Four of these carry the sliding seat of a rower. Each runs on a 608 ball bearing, 8 x 22 x 7, whose inner ring is bolted to the seat's carriage.

The track is a channel in the side of an anodised aluminium rail. It is 34.6 mm high from floor to ceiling. From the middle of the bearing it is 12.4 mm to the rail's web on the inner side and 5.6 mm to low lips on the outer side. The lips are 1.5 mm high and steer the seat, so the roller's outer face rubs on them at times and must not be pushed off its bearing.

When the user leans back, two rollers carry him: 560 N each, at up to 1.5 m/s. It has to run quietly in a living room. 40,000 a year.

Acetal runs quietly on anodised aluminium, wears little and slides well on the lips. I mould the roller and then bore the bearing's seat, because a moulded bore wouldn't be round enough for a smooth roll. The seat is 21.91 mm, a press fit of 0.09 mm.

At 34 mm across, the roller leaves 0.6 mm under the track's ceiling, so it never touches floor and ceiling at once. It is 10.2 mm wide and centred on the bearing, which leaves 0.5 mm to the lips. The tread is 0.1 mm higher in radius at the middle, so the load stays over the balls if the carriage tilts a little.

A shoulder with an 18 mm opening closes the seat on the outer side. When a lip pushes the roller inward, the shoulder bears on the outer ring. Ring grooves from both faces leave a 3 mm web and walls of about 2 mm, so the part shrinks evenly.

The part in CadQuery (millimetres):

```python
"""Seat roller. z runs outward, toward the rail's lips, from the bearing's end face on the web's side; the bearing's middle is at z = 3.5."""

import cadquery as cq

ROLLER_D = 34


def turned(*profile):
    """A body of revolution about z from corners (r, z)."""
    return cq.Workplane("XZ").polyline(profile).close().revolve(360, (0, 0, 0), (0, 1, 0))


ROLLER_SEAT, TREAD_Z = 21.91, (-1.6, 3.5, 8.6)  # for a 608; the tread's edges, and its crown over the balls

r, (inner, middle, outer) = ROLLER_D / 2, TREAD_Z
# the seat's shoulder takes the side push of the rail's lips
result = turned(
    (ROLLER_SEAT / 2, inner),
    (ROLLER_SEAT / 2, 7),
    (9, 7),
    (9, outer),
    (r - 0.1, outer),
    (r, middle),
    (r - 0.1, inner),
)
for face, web in ((inner, -1.5), (outer, 1.5)):  # cored alike from both faces
    result = result.cut(turned((13, face), (14.8, face), (14.7, middle + web), (13.1, middle + web)))
```
